One piece serves as both the seat and the back of a toy chair that children of four and over press together by hand, and 40,000 are needed a year. Measured from its centre, the seat takes pegs from below at x = -40, 0 and 40 mm on the rows y = -40 and 40 mm; they are 9.47 ±0.015 mm through the neighbour's thickness, 9.15 mm along the row and 9.5 mm long, with 3 mm round tips, and in other models they may come at any point of a 20 mm grid, either way round, or from both faces at once. The seat must also hold an identical piece upright behind it by that piece's lowest row, carry a hand's 100 N between supports 80 mm apart, offer at least 95 x 95 mm, stay within 145 mm overall, weigh no more than 150 g, and join on at all four edges with no more than 50 N to part a row.

Pegs 9.5 mm long that meet in one hole need more than 19 mm, so the plate is 20 mm thick. Five holes a side with 5 mm borders make it 110 mm square, and 129 mm over its own pegs.

It is injection moulded in ABS, which is tough and shrinks evenly. Solid, it would weigh 254 g, so it is a lattice: 15.2 mm tubes round the large holes, 9 mm tubes round small ones, and 2.6 mm diagonal webs. The holes run right through, and the mould parts on the middle plane without slides.

Each large hole has four flats 9.40 mm apart, which pinch a peg by 0.07 mm either way round.

The plate's own pegs match its neighbours'. Each edge has two, so that a joint cannot swivel: 80 mm apart on two adjoining edges and 40 mm apart on the others. The wider pairs have room for a third peg, but three would part at up to 71 N at the tight end of the fit, 21 N over the limit; two should part at about 29 N, and at 47 N at most. The rows of three that the seat takes from below grip just as hard, so the designer of that piece is asked to leave out the middle peg, at x = 0; the seat's holes suit the two that stay. A window cores out each peg against sinking.

The model, in build123d:

```python
"""Square plate. Seat and back: two pegs on each side, set wider on two neighbouring sides."""

import math
from build123d import *

PITCH = 20
HOLES = 5                   # large holes along a block
THICK = PITCH               # two pegs share a hole from opposite faces
BORDER = 5                  # outer small holes to the edge, and the corner radius
LENGTH = HOLES * PITCH + 2 * BORDER
EDGE_R = 1.5
HOLE_D = 9.7
MOUTH_D = 10                # the lead-in at a large hole's mouths
LEAD_ANGLE = 25
LEAD_DEPTH = 0.8            # runs out inside the hole
SMALL_D = 6.4               # small holes, and the scallops in the pockets
SMALL_WAIST = 4             # above the parting: the longer pins keep the block on the ejector side
TUBE_D = 15.2
SMALL_TUBE_D = 9
WEB = 2.6                   # diagonal, from tube to tube
RIM = 3
POCKET_R = 0.6
WALL_DRAFT = 1              # in the pegs' windows
CORE_DRAFT = 0.5            # in holes and pockets, and on the side walls that the next block seats on
TAPER = math.tan(math.radians(CORE_DRAFT))
HOLE_FLATS = 9.4            # across the lands
LAND_LENGTH = 3             # ends where a seated peg's shank ends
GRIP = 0.07                 # interference on the lands
PEG_PLAY = 0.25             # along the row: takes up pitch errors and keeps the parting line clear of the hole
PEG_HEIGHT = HOLE_FLATS + GRIP
PEG_WIDTH = HOLE_FLATS - PEG_PLAY
PEG_LENGTH = 9.5
PEG_TIP_R = 3
PEG_SHANK = PEG_LENGTH - PEG_TIP_R
PEG_ROOT_R = 0.3            # lies within the hole's lead-in
PEG_SPACING = 2 * PITCH
WINDOW_LENGTH = 3.5         # the window cores the peg out
WINDOW_WIDTH = 3.2
WINDOW_START = 2            # from the peg's root
WINDOW_R = 0.6
STANDING = (Align.CENTER, Align.CENTER, Align.MIN)


def pocket_core(at_rim):
    """The room between two small tubes along x and two large ones along y; at the rim, the rim takes the place of the upper one."""
    side = PITCH / math.sqrt(2) - WEB
    with BuildPart() as core:
        with BuildSketch(Plane.XY.offset(THICK / 2)) as mouth:
            Rectangle(side, side, rotation=45)
            with GridLocations(PITCH, 0, 2, 1):
                Circle(SMALL_TUBE_D / 2, mode=Mode.SUBTRACT)
            with Locations((0, -PITCH / 2)):
                Circle(TUBE_D / 2, mode=Mode.SUBTRACT)
            if at_rim:
                with Locations((0, BORDER - RIM)):
                    Rectangle(PITCH, PITCH, align=(Align.CENTER, Align.MIN), mode=Mode.SUBTRACT)
            else:
                with Locations((0, PITCH / 2)):
                    Circle(TUBE_D / 2, mode=Mode.SUBTRACT)
            fillet(mouth.vertices(), POCKET_R)
            Circle(SMALL_D / 2)
        extrude(amount=-THICK / 2)
        draft(core.faces().filter_by(Plane.XY, reverse=True), Plane.XY.offset(THICK / 2), -CORE_DRAFT)
        mirror(about=Plane.XY)
    return core.part


def small_hole_core():
    """A small hole, narrowest where the pins of the two mould halves meet."""
    r, face = SMALL_D / 2, THICK / 2
    with BuildPart() as core:
        with BuildSketch(Plane.XZ):
            Polygon((0, -face), (r, -face), (r - TAPER * (face + SMALL_WAIST), SMALL_WAIST), (r, face), (0, face), align=None)
        revolve(axis=Axis.Z)
    return core.part


def socket_flat():
    """The plastic behind one flat of a large hole, on +x: drafted at the mouth, straight along the land, drafted below it."""
    flat, depth = HOLE_FLATS / 2, THICK / 2
    land_bottom = depth - PEG_SHANK
    land_top = land_bottom + LAND_LENGTH
    with BuildPart() as strip:
        with BuildSketch(Plane.XZ):
            Polygon((flat - TAPER * land_bottom, 0), (HOLE_D, 0), (HOLE_D, depth), (flat + TAPER * (depth - land_top), depth),
                    (flat, land_top), (flat, land_bottom), align=None)
        extrude(amount=flat, both=True)
    return strip.part


def socket_core(both_faces):
    """A gripping hole that narrows from its chamfered mouth down to z = 0; in a lattice its twin comes from the other face."""
    r, depth = HOLE_D / 2, THICK / 2
    flat = socket_flat()
    with BuildPart() as core:
        with BuildSketch(Plane.XZ):
            Polygon((0, 0), (r - TAPER * depth, 0), (r, depth), (0, depth), align=None)
        revolve(axis=Axis.Z)

        # Four flats, so that a peg grips either way round, and the lead-in
        with PolarLocations(0, 4):
            add(flat, mode=Mode.SUBTRACT)
        with Locations((0, 0, depth - LEAD_DEPTH)):
            Cone(MOUTH_D / 2 - LEAD_DEPTH * math.tan(math.radians(LEAD_ANGLE)), MOUTH_D / 2, LEAD_DEPTH, align=STANDING)
        if both_faces:
            mirror(about=Plane.XY)
    return core.part


def half_peg():
    """The upper half of a peg along +y, with its root at the origin; its stub lies in the rim."""
    crest = Plane.XY.offset(PEG_HEIGHT / 2)
    with BuildPart() as body:
        with BuildSketch(Plane.XZ.offset(EDGE_R)):
            SlotOverall(PEG_HEIGHT, PEG_WIDTH, rotation=90)
        extrude(amount=-(EDGE_R + PEG_LENGTH))
        fillet(body.edges().group_by(Axis.Y)[-1], PEG_TIP_R)
        split(bisect_by=Plane.XY)

        # Window
        with BuildPart(mode=Mode.SUBTRACT) as window:
            with BuildSketch():
                with Locations((0, WINDOW_START + WINDOW_LENGTH / 2)):
                    RectangleRounded(WINDOW_WIDTH, WINDOW_LENGTH, WINDOW_R)
            extrude(amount=PEG_HEIGHT)
            draft(window.faces().filter_by(Plane.XY, reverse=True), crest, -WALL_DRAFT)
    return body.part


def edge_row(turn, distance, spacing, count):
    """Places in a row along one side of a block, each with +y outward; turn 0 is the +y side."""
    return [Rot(Z=turn) * Pos((k - (count - 1) / 2) * spacing, distance) for k in range(count)]


rows = HOLES
peg_spacings = (2 * PEG_SPACING, PEG_SPACING, PEG_SPACING, 2 * PEG_SPACING)  # +y, -x, -y and +x sides; a third peg would make a row too hard to part

width = rows * PITCH + 2 * BORDER
sides = [(0, width / 2, HOLES), (90, LENGTH / 2, rows), (180, width / 2, HOLES), (270, LENGTH / 2, rows)]
inner_pocket, rim_pocket = pocket_core(at_rim=False), pocket_core(at_rim=True)
small_hole, large_hole, peg = small_hole_core(), socket_core(both_faces=True), half_peg()
with BuildPart() as block:
    with BuildSketch():
        RectangleRounded(LENGTH, width, BORDER)
    extrude(amount=THICK / 2)
    draft(block.faces().filter_by(Plane.XY, reverse=True), Plane.XY, CORE_DRAFT)
    fillet(block.edges().group_by(Axis.Z)[-1], EDGE_R)

    # Pegs
    with Locations([place for (turn, half, _), spacing in zip(sides, peg_spacings) for place in edge_row(turn, half, spacing, 2)]):
        add(peg)
    fillet([edge for edge in block.edges(Select.NEW) if edge.center().Z > 0], PEG_ROOT_R)
    mirror(about=Plane.XY)

    # Large and small holes
    with GridLocations(PITCH, PITCH, HOLES, rows):
        add(large_hole, mode=Mode.SUBTRACT)
    with GridLocations(PITCH, PITCH, HOLES + 1, rows + 1):
        add(small_hole, mode=Mode.SUBTRACT)

    # Pockets along the rim, between the columns and between the rows
    with Locations([place for turn, half, count in sides for place in edge_row(turn, half - BORDER, PITCH, count)]):
        add(rim_pocket, mode=Mode.SUBTRACT)
    with GridLocations(PITCH, PITCH, HOLES - 1, rows):
        add(inner_pocket, rotation=(0, 0, 90), mode=Mode.SUBTRACT)
    if rows > 1:
        with GridLocations(PITCH, PITCH, HOLES, rows - 1):
            add(inner_pocket, mode=Mode.SUBTRACT)

result = block.part
```
